Outermost piece on a linear actuator's slider. It keeps dust and chips out of the balls and cushions an overrun of about 2.3 J.

Datum: the inner face x = 0, outward positive; centre y = 0; rail base z = 0 (mm).

- Screw: 15 across, lead 20, axis z 30, ball groove radius 1.65 on a 15.5 circle, oiled.
- Rail tracks: 4.76 arches at y ±30.7, z 22, each with a root groove 1.8 wide out to y ±34.3.
- A steel plate from x 0 to 1.5, 54 wide with a 20 bore, stiffens this piece and must stay with it.
- Two screw heads on that plate, 8 across, reach x 4.6 at y ±21.75, z 30. They must not strike first.
- The stop is a flat face round the screw, with a bore of 15.6 at one end of the rail and 20 at the other.
- Room: x up to 8, z 14 to 49. Up to z 30 it lies between the rail's walls, 62 apart; below z 16.1 they slope in, to 44.4 apart at z 11.
- Yearly need: 1,600.

Oil on the screw rules out natural rubber, so this is nitrile, cured onto the steel plate. The bond holds the two together and keeps the rubber from shrinking away from the tracks.

The lips are moulded about 0.2 into what they wipe. The screw's lip is 1.2 thick, so it can flex, and has a tooth that follows the ball groove. In each track a lip fills the arch, and a tongue 2 wide enters the root groove; without it chips would pass behind the balls. A T-shaped slit behind each track lip lets it spring.

The body is 3 thick, with wells of 8.6 down to the plate for the screw heads. Round the screw stands a boss, 28 across with a 17 bore, up to x 6.6. It meets the stop first and gives 2 mm before the heads touch. Stopping 2.3 J over that distance takes a mean of 1,150 N. On the boss's flat, 26 across inside its chamfer, that is 3.8 MPa at the stop with the 15.6 bore, and 5.3 MPa at the one with the 20 bore, which leaves the flat's inner edge bare; this is to be tested.

The model, in build123d:

```python
"""End seal. Rubber, bonded to the seal plate. Its lips wipe the screw, its ball groove and both tracks; its boss is the buffer at the end of the stroke."""

import math
from build123d import *

HAUNCH = 30
AXIS_Z = 30
CONTACT = math.radians(45)  # of every ball on its tracks
TRACK_Y, TRACK_Z = 30.7, 22
GUIDE_BALL = 4.762
ESCAPE_W, ESCAPE_Y = 1.8, 34.3  # the root groove between the flanks of the rail's track
SCREW_D, LEAD = 15, 20
SCREW_BALL, BALL_CIRCLE = 3.175, 15.5
ARCH_R, SCREW_PLAY = 1.65, 0.02  # the gothic arch's flanks, and the axial play
ARCH_OFFSET = (ARCH_R - SCREW_BALL / 2) * math.sin(CONTACT) - SCREW_PLAY / 8
CIRCUIT_TURNS = 1.5
SLIDER_L = 80
SLIDER_BOTTOM = 15.2
SKIRT_W = 60.8
BELLY_W = 54
WAIST_Z = (30, 45)
SKIRT_Z = SLIDER_BOTTOM + (SKIRT_W - BELLY_W) / 2 * math.tan(math.radians(HAUNCH))
POCKET_X = -LEAD / 2  # so that the screw's groove meets both ends of the slider alike, and one seal suits both
LEG_X = CIRCUIT_TURNS * LEAD / 2
CAP_T, LUBE_T, SEAL_T, BOSS_T = 12, 8, 3, 3.6
STACK_W, SHELF_Z, CROWN_W, CROWN_Z, STACK_R = 59, 36, 28, 45, 1.5
STACK_SCREWS = 43.5
DRAFT, PIN_DRAFT = 0.6, 1
SEAL_GRIP, WIPER_T = 0.2, 1.2  # how far its lips are moulded into screw and tracks, and the thickness of the one on the screw
SEAL_LIP, SEAL_TONGUE = GUIDE_BALL + 2 * SEAL_GRIP, (ESCAPE_W + SEAL_GRIP, ESCAPE_Y + SEAL_GRIP)
BOSS_D, BOSS_BORE, BOSS_CHAMFER, HEAD_WELL = 28, 17, 1, 8.6
INLAY_T = 1.5
INLAY_W = 54
INLAY_BORE = 20
INLAY_INSET = 1
INLAY_R = 2
SLIT_W, SLIT_Y, SLIT_H, SLIT_L = 1.2, 28.7, 6, 3  # a T slit behind each lip
LOW = (Align.CENTER, Align.CENTER, Align.MIN)
SIDES = (1, -1)


def at(point, normal):
    """The place of a hole's mouth or a screw's head."""
    return Plane(origin=point, z_dir=normal).location


def across(x):
    """The sketch plane across the axis at x, in y and z."""
    return Plane.YZ.offset(x)


def both_sides(half):
    return half + [(-y, z) for y, z in reversed(half)]


def gothic(radius, offset):
    """Two arcs whose centres pass each other by twice the offset; the arch points along the sketch's x."""
    half = math.sqrt(radius**2 - offset**2)
    with BuildSketch() as arch:
        with BuildLine():
            for s in SIDES:
                ThreePointArc((-half, 0), (0, s * (radius - offset)), (half, 0))
        make_face()
    return arch.sketch


def ball_groove(way, grow=0.0):
    """One turn of the gothic groove about x, from +y at x = 0; way is 1 in the shaft and -1 in the nut."""
    with BuildLine() as path:
        add(Helix(LEAD, LEAD, BALL_CIRCLE / 2, mode=Mode.PRIVATE).moved(Plane.YZ.location))
    with BuildPart() as groove:
        with BuildSketch(Plane(origin=path.line @ 0, x_dir=(0, 1, 0), z_dir=path.line % 0)):
            with Locations((way * ARCH_OFFSET, 0)):
                add(gothic(ARCH_R + grow, ARCH_OFFSET))
        sweep(path=path.line, is_frenet=True)
    return groove.part


STACK_HOLES = [(s * STACK_SCREWS / 2, AXIS_Z) for s in SIDES]


def groove_at(x):
    """The place where the screw's groove passes the slider's x, about the screw's axis."""
    return Pos(x, 0, AXIS_Z) * Rot(360 * (x - POCKET_X - LEG_X) / LEAD, 0, 0)


def stack_blank(thickness, lip, tongue=None):
    """The seal's outer body: x = 0 is the face toward the slider; the lips run in the rail's tracks, and the tongues in its root grooves."""
    with BuildPart() as blank:
        with BuildSketch(across(0)) as outline:
            Polygon(*both_sides([
                (BELLY_W / 2, SLIDER_BOTTOM), (SKIRT_W / 2, SKIRT_Z), (SKIRT_W / 2, WAIST_Z[0]), (STACK_W / 2, WAIST_Z[0] + (SKIRT_W - STACK_W) / 2),
                (STACK_W / 2, SHELF_Z), (CROWN_W / 2, SHELF_Z), (CROWN_W / 2, CROWN_Z)]), align=None)
            fillet(outline.vertices().filter_by_position(Axis.Y, SHELF_Z, CROWN_Z), STACK_R)
            with Locations(*[(s * TRACK_Y, TRACK_Z) for s in SIDES]):
                Circle(lip / 2)
            with Locations(*[(s * (TRACK_Y - lip / 2), TRACK_Z) for s in SIDES]):
                Rectangle(lip, lip)
            if tongue:
                with Locations((0, TRACK_Z)):
                    Rectangle(2 * tongue[1], tongue[0])
        extrude(amount=thickness, taper=DRAFT)
    return blank.part


def core_pin(d, length):
    """A moulded hole along z, drawn toward z = 0."""
    with BuildPart() as pin:
        Cone(d / 2 + length * math.tan(math.radians(PIN_DRAFT)), d / 2, length, align=LOW)
    return pin.part


def wiper_bore(start, length, grip):
    """The screw's room in a soft piece that begins at the slider's x = start: tight all round, with a tooth that fills the ball groove."""
    with BuildPart() as room:
        with BuildSketch(across(0)):
            with Locations((0, AXIS_Z)):
                Circle(SCREW_D / 2 - grip)
        extrude(amount=length)
        with Locations(Pos(-start, 0, 0) * groove_at(start + (length - LEAD) / 2)):
            add(ball_groove(1, grow=grip), mode=Mode.SUBTRACT)
    return room.part


INLAY_OUTLINE = both_sides([(INLAY_W / 2, SLIDER_BOTTOM + INLAY_INSET), (INLAY_W / 2, SHELF_Z - INLAY_INSET),
                            (CROWN_W / 2 - INLAY_INSET, SHELF_Z - INLAY_INSET), (CROWN_W / 2 - INLAY_INSET, CROWN_Z - INLAY_INSET)])


def seal_blank():
    """The seal's outer face: the boss, with its bore down to the wiper, and the wells for the screws' heads."""
    top, wiper = SEAL_T + BOSS_T, INLAY_T + WIPER_T
    with BuildPart() as blank:
        add(stack_blank(SEAL_T, SEAL_LIP, SEAL_TONGUE))
        with BuildSketch(Plane.XY.offset(AXIS_Z)):
            Polygon((SEAL_T, 0), (top, 0), (top, BOSS_D / 2 - BOSS_CHAMFER), (top - BOSS_CHAMFER, BOSS_D / 2 - 0.1), (SEAL_T, BOSS_D / 2), align=None)
        revolve(axis=Axis((0, 0, AXIS_Z), (1, 0, 0)))
        with Locations(at((top, 0, AXIS_Z), (-1, 0, 0))):
            add(core_pin(BOSS_BORE, top - wiper), mode=Mode.SUBTRACT)
        with Locations(*[at((SEAL_T, y, z), (-1, 0, 0)) for y, z in STACK_HOLES]):
            add(core_pin(HEAD_WELL, SEAL_T - INLAY_T), mode=Mode.SUBTRACT)
    return blank.part


with BuildPart() as seal:
    add(seal_blank())
    add(wiper_bore(SLIDER_L / 2 + CAP_T + LUBE_T, SEAL_T, SEAL_GRIP), mode=Mode.SUBTRACT)
    with BuildSketch(across(0)) as room:
        Polygon(*INLAY_OUTLINE, align=None)
        fillet(room.vertices(), INLAY_R)
        with Locations((0, AXIS_Z)):
            Circle(INLAY_BORE / 2, mode=Mode.SUBTRACT)
            Circle(BOSS_BORE / 2)
    extrude(amount=INLAY_T, mode=Mode.SUBTRACT)
    with BuildSketch(across(0)):
        with Locations(*[(s * SLIT_Y, TRACK_Z) for s in SIDES]):
            SlotOverall(SLIT_H, SLIT_W, rotation=90)
        with Locations(*[(s * (SLIT_Y + SLIT_L / 2), TRACK_Z) for s in SIDES]):
            SlotOverall(SLIT_L, SLIT_W)
    extrude(amount=SEAL_T, mode=Mode.SUBTRACT)

result = seal.part
```
